When a lifter racks a barbell, the knurled shaft hits the upright back plate of the rest before it settles. We need a replaceable facing there that spares both bar and paint.

Datum is a point on the plate's front face, on its vertical centre line. The plate is steel, 8 mm thick and 65 mm wide, with its top edge 35 mm above datum. Its tapped M5 holes are 20 mm either side of the centre line, at 20 mm above and 90 mm below. The screws are countersunk, 12 mm long, with 11.2 mm heads, and the bar must never touch them. A 30 mm opening in the plate, 40 mm below datum, has to stay open.

A second liner lies on the seat; its top is 135 mm below datum. The weld at the datum is dressed flush. Indoors, 2,000 a year.

The facing takes knocks and rubbing but carries no steady load, so a tough, slippery plastic suits it: HDPE, 8 mm thick, routed from sheet.

It covers the full 65 mm width, from the plate's top edge down to 134 mm below datum. That makes it 169 mm long, with a 1 mm gap above the seat's liner so the two don't press on each other.

The countersinks are 13.2 mm across, which sinks the heads 1 mm below the face. About 4 mm of plastic remains under each cone to hold the liner down. The 12 mm screws then reach 5 mm into the tapped plate. The clearance holes are 5.5 mm.

A 30 mm hole matches the plate's opening. Nothing is cut at the datum, as the flush weld lets the liner lie flat over it. Outer corners are rounded to 5 mm.

The model, in CadQuery:

```python
"""Back liner."""

import cadquery as cq

THICK = 8
EDGE_R = 5                              # corners of plates and liners
SCREW_HOLE = 5.5
SCREW_HEAD = 11.2
SCREW_SINK = 1                          # heads lie under the face that the bar touches
COUNTERSINK = SCREW_HEAD + 2 * SCREW_SINK
WRAP_DROP, WINDOW_D = 40, 30            # the window's middle lies this far below the datum; its diameter
LINER, LINER_GAP = 8, 1                 # plastic that the bar lies on; the gap between a cup's two liners
CUP_W = 65
CUP_TOP = 35
SEAT_DROP = 151
BACK_LINER_H = CUP_TOP + SEAT_DROP - THICK - LINER - LINER_GAP
SCREW_X = (-20, 20)
BACK_SCREW_Y = (20, -90)
BACK_SCREWS = [(x, y) for x in SCREW_X for y in BACK_SCREW_Y]

back = (
    cq.Workplane("XY", origin=(0, CUP_TOP - BACK_LINER_H / 2, 0))
    .box(CUP_W, BACK_LINER_H, LINER, centered=(True, True, False))
    .edges("|Z")
    .fillet(EDGE_R)
    .faces(">Z")
    .workplane(origin=(0, 0, LINER))
    .pushPoints(BACK_SCREWS)
    .cskHole(SCREW_HOLE, COUNTERSINK, 90)
    .pushPoints([(0, -WRAP_DROP)])
    .hole(WINDOW_D)
)

result = back
```
